Six wires leave the top of a servo motor through a soft silicone bush, and this cap presses the bush down so that water stays out (IP55). From the bush's centre on the motor's flat top: the bush has a rim 14 × 7.8 mm and 1.3 mm thick that should be squeezed by a fifth to a quarter, pushing back with about 15 N, and a collar 12.4 × 6.2 mm that rises 3.2 mm round the wires. The only place for screws is 11.6 mm behind, where two M2.5 holes lie 7 mm apart. From 8.1 mm behind, the top is a cast wall that falls 0.5° toward the rear. The holes go through it into the motor, so locking compound must seal the screws' threads. Cap and 2.1 mm screw heads together must stay under 8 mm high, and 20,000 are needed a year.

Since both screws sit to one side, the cap works as a lever: the bush lifts its front, and its rear end bears on the motor. It must stay flat, so it is a 2.5 mm thick aluminium die casting. Counted as a plain cantilever 11.6 mm long and 17 mm wide it bends about 0.005 mm under 15 N. The window weakens it, but the bend stays small beside the 0.3 mm squeeze.

The underside has a pocket 1 mm deep, 0.25 mm larger than the rim all round. With the cap level, it squeezes the 1.3 mm rim by 23% and stops there, because the cap then meets the motor's top. To lie level, the cap has an underside that falls by 0.5° too, from 8.1 mm behind the bush's centre to the rear end, 0.07 mm in all. If it were flat, the screws would pull it flat onto the leaning wall, which would lift the cap by 0.07 mm at the bush's centre and 0.10 mm at the rim's front. That would leave a squeeze of 18% and 15%, short of a fifth. A window 12.6 × 6.4 mm lets the collar through.

The plan is 17 × 21 mm with 4 mm corners. It reaches 4 mm behind the screws, to give the lever its heel. With screw heads it stands 4.6 mm high. The walls lean 3° for the die, and the top edge is rounded 0.8 mm.

The model, in OpenSCAD:

```openscad
// Outlet cap. The origin is the bush's centre on the motor's top; z points up, and y to the motor's front.
//
// Z_BRACKET, Z_HOUSING, Z_OUTLET, Z_CAP_SCREW, CAP_FROM and CAP_TO count backward from the motor's mounting face.

$fn = 96;
eps = 0.01;

Z_BRACKET = 58;
Z_HOUSING = 63;  // from here back, the motor's top is a cast wall that falls 0.5 degrees
CORE_DRAFT = 3;
// the notch in the motor that the bush fills
NOTCH_W = 12.4;
NOTCH_L = 6.2;
NOTCH_R = 1.5;
Z_OUTLET = Z_BRACKET - NOTCH_L / 2;
BUSH_RIM = 0.8;
CAP_W = 17;
CAP_FROM = 49.5;
CAP_TO = 70.5;
CAP_T = 2.5;
CAP_R = 4;
CAP_POCKET = 1;
CAP_SCREW_X = 3.5;
Z_CAP_SCREW = 66.5;
CAP_SCREW_HOLE = 2.9;
HEEL_DROP = 0.065;  // the underside falls with the wall, from Z_HOUSING to CAP_TO

// Rounded block, w by l at z = 0, that narrows upward by CORE_DRAFT.
// Its top edge is rounded by fillet; below carries the draft on under z = 0.
module drafted_block(w, l, r, h, fillet = 0, below = 0) {
    t = tan(CORE_DRAFT);
    arc_x = r - (h - fillet) * t - fillet / cos(CORE_DRAFT);
    angles = fillet > 0 ? [for (i = [0:16]) CORE_DRAFT + (90 - CORE_DRAFT) * i / 16] : [90];
    hull()
        for (x = [-1, 1], y = [-1, 1])
            translate([x * (w / 2 - r), y * (l / 2 - r), 0])
                rotate_extrude()
                    polygon(concat(
                        [[0, -below], [r + below * t, -below]],
                        [for (a = angles) [arc_x + fillet * cos(a), h - fillet + fillet * sin(a)]],
                        [[0, h]]
                    ));
}

// Pocket over the bush's rim, and the window for its collar.
module cap_room() {
    drafted_block(NOTCH_W + 2 * BUSH_RIM + 0.5, NOTCH_L + 2 * BUSH_RIM + 0.5, NOTCH_R + BUSH_RIM + 0.2,
                  CAP_POCKET, fillet = 0.3, below = eps);
    translate([0, 0, CAP_POCKET])
        drafted_block(NOTCH_W + 0.2, NOTCH_L + 0.2, NOTCH_R, CAP_T - CAP_POCKET + eps, below = eps);
    for (x = [-CAP_SCREW_X, CAP_SCREW_X])
        translate([x, Z_OUTLET - Z_CAP_SCREW, 0])
            cylinder(d = CAP_SCREW_HOLE, h = 2 * (CAP_T + eps), center = true);
}

// What lies below the underside, which is level as far as the wall and then falls with it.
module below_underside() {
    wall = Z_OUTLET - Z_HOUSING;
    heel = Z_OUTLET - CAP_TO;
    rotate([90, 0, 90])
        linear_extrude(2 * CAP_W, center = true)
            polygon([
                [CAP_W, 0],
                [wall, 0],
                [2 * heel - wall, -2 * HEEL_DROP],
                [2 * heel - wall, -CAP_T],
                [CAP_W, -CAP_T]
            ]);
}

difference() {
    translate([0, Z_OUTLET - (CAP_FROM + CAP_TO) / 2, -2 * HEEL_DROP])
        drafted_block(CAP_W, CAP_TO - CAP_FROM, CAP_R, CAP_T + 2 * HEEL_DROP, fillet = 0.8);
    below_underside();
    cap_room();
}
```
